Drinks get spilt on this waiter robot. Its laser scanner stands in a notch in the flat top of the base cover, in front of an upright steel wall, and liquid must not run down through the gaps into the electronics.

Datum: the cover's top face; y = 0 is the wall's front face, x = 0 its middle.
- Scanner body: 56 mm square with 9 mm corners, centred at y -94. The cover clears it by 1 mm.
- Wall: 250 mm long, its lower edge 1 mm above the cover.
- Behind the scanner a lid on the wall fills the notch, 2 mm below the cover's top and with 1 mm gaps at its edges. The robot's body roofs scanner and lid, its lower edge 43 mm above the cover, so what is spilt comes from outside, along the cover.
- The scanner's turning head begins 14 mm above the cover and must see out.
- The cover slides off forwards for service and takes this part with it.
- It carries no load. 100 a year.

What is asked for is a low dam that touches the scanner and the wall but isn't fixed to either, because the cover has to slide away from both. Closed-cell foam does that: bonded to the cover, it simply presses on what it meets, and unlike open-cell foam it doesn't soak up the drink and let it through.

I make it one piece, a U round the scanner running out into two straight arms along the wall. The back of the U is open, so it slides off the scanner forwards. The strip is 6 mm wide. It overlaps scanner and wall by 0.6 mm, and that overlap is its squeeze. Round the scanner it bridges the 1 mm gap and keeps 4.4 mm on the cover for the adhesive.

At 3 mm thick it covers the gap under the wall and presses on the lowest 2 mm of it, while staying 11 mm below the scanner's head. It is cut flat from sheet by laser, so it needs no tool.

The part in build123d (millimetres):

```python
"""Slot seal. A kerb round the base cover's notch that presses on the scanner and the slot wall: what is spilt runs off outside."""

from build123d import *

SKIRT_R = 130
SEAL_W, SEAL_T, SEAL_PRESS = 6, 3, 0.6
SCANNER_Y = -94
SCANNER_W = 56
SCANNER_CORNER = 9
SLOT_WALL_W = 250


def plate(outline, thickness, holes):
    """A flat plate on z = 0; holes lists a diameter with its places."""
    with BuildPart() as part:
        with BuildSketch():
            add(outline)
            for d, places in holes:
                with Locations(*places):
                    Circle(d / 2, mode=Mode.SUBTRACT)
        extrude(amount=thickness)
    return part.part


with BuildSketch() as outline:
    with Locations((0, SEAL_PRESS)):
        Rectangle(SLOT_WALL_W, SEAL_W, align=(Align.CENTER, Align.MAX))
    for beyond, mode in ((SEAL_W - SEAL_PRESS, Mode.ADD), (-SEAL_PRESS, Mode.SUBTRACT)):
        with Locations((0, SCANNER_Y - SCANNER_W / 2 - beyond)):
            RectangleRounded(SCANNER_W + 2 * beyond, 2 * SKIRT_R, SCANNER_CORNER + beyond, align=(Align.CENTER, Align.MIN), mode=mode)
    split(bisect_by=Plane((0, SEAL_PRESS, 0), z_dir=(0, -1, 0)))
    fillet([v for v in outline.vertices() if v.Y > -SEAL_W], 1)

result = plate(outline.sketch, SEAL_T, [])
```
